Two ball bearings, 25 x 47 x 12, carry a robot's bell crank on a fixed 25 mm axle. This part keeps their inner rings 31 mm apart while an M10 end screw clamps the stack with about 30 kN. The inner rings are about 32 mm across, and the outer rings and seals turn beside them. 400 are needed a year.

The clamp force passes straight through, so a plain sleeve is enough, turned from C45 bar. Its 31 mm length sets the distance. The bore is 25.2, which slides over the axle and leaves the centring to the bearings.

At 31 mm outside it stays within the inner rings and clear of the turning seals. With 0.5 mm chamfers the end faces keep about 208 mm², so 30 kN gives 144 MPa, which C45 carries. Thinner would load the faces more for no gain.

The model, in build123d:

```python
"""Crank spacer."""

from typing import NamedTuple
from build123d import *

LEAD_IN = 0.5  # chamfer of seats, spigots and shaft ends


def machine(*features):
    for feature in features:
        feature.cut()


def outline(points, plane=Plane.XY, round_at=None):
    """A closed sketch through points; round_at: {index of a corner: radius}."""
    with BuildSketch() as sketch:
        with BuildLine():
            Polyline(*points, close=True)
        make_face()
        for k, radius in (round_at or {}).items():
            fillet(sketch.vertices().sort_by_distance(points[k])[0], radius)
    face = sketch.face()
    return plane * (face if face.normal_at().Z > 0 else -face)


def spin(points, at=Plane.XY, round_at=None, mode=Mode.ADD):
    """Revolves (radius, height) points about the z axis of a plane."""
    section = outline(points, Plane(at.origin, at.x_dir, -at.y_dir), round_at)
    revolve(section, Axis(at.origin, at.z_dir), mode=mode)


CRANK_BEARING = (25, 47, 12)
CRANK_SPACER = 31


def stepped(steps, bore=0, start=0):
    """The (radius, height) outline of a shaft from (diameter, end) steps, with a lead-in on each outer corner."""
    points, z = [(bore / 2, start)], start
    for k, (d, end) in enumerate(steps):
        r = d / 2
        rises, falls = k == 0 or steps[k - 1][0] < d, k == len(steps) - 1 or steps[k + 1][0] < d
        points += [(r - LEAD_IN, z), (r, z + LEAD_IN)] if rises else [(r, z)]
        points += [(r, end - LEAD_IN), (r - LEAD_IN, end)] if falls else [(r, end)]
        z = end
    return list(dict.fromkeys(points + [(bore / 2, z)]))


class Turned(NamedTuple):
    """A round piece along z: (diameter, end) steps from start, a through bore, then recesses and holes."""
    start: float
    steps: list
    bore: float = 0
    features: tuple = ()

    @property
    def profile(self):
        return stepped(self.steps, self.bore, self.start)

    def build(self):
        spin(self.profile)
        machine(*self.features)


CRANK_SLEEVE = Turned(0, [(31, CRANK_SPACER)], CRANK_BEARING[0] + 0.2)
piece = CRANK_SLEEVE

with BuildPart() as part:
    piece.build()

result = part.part
```
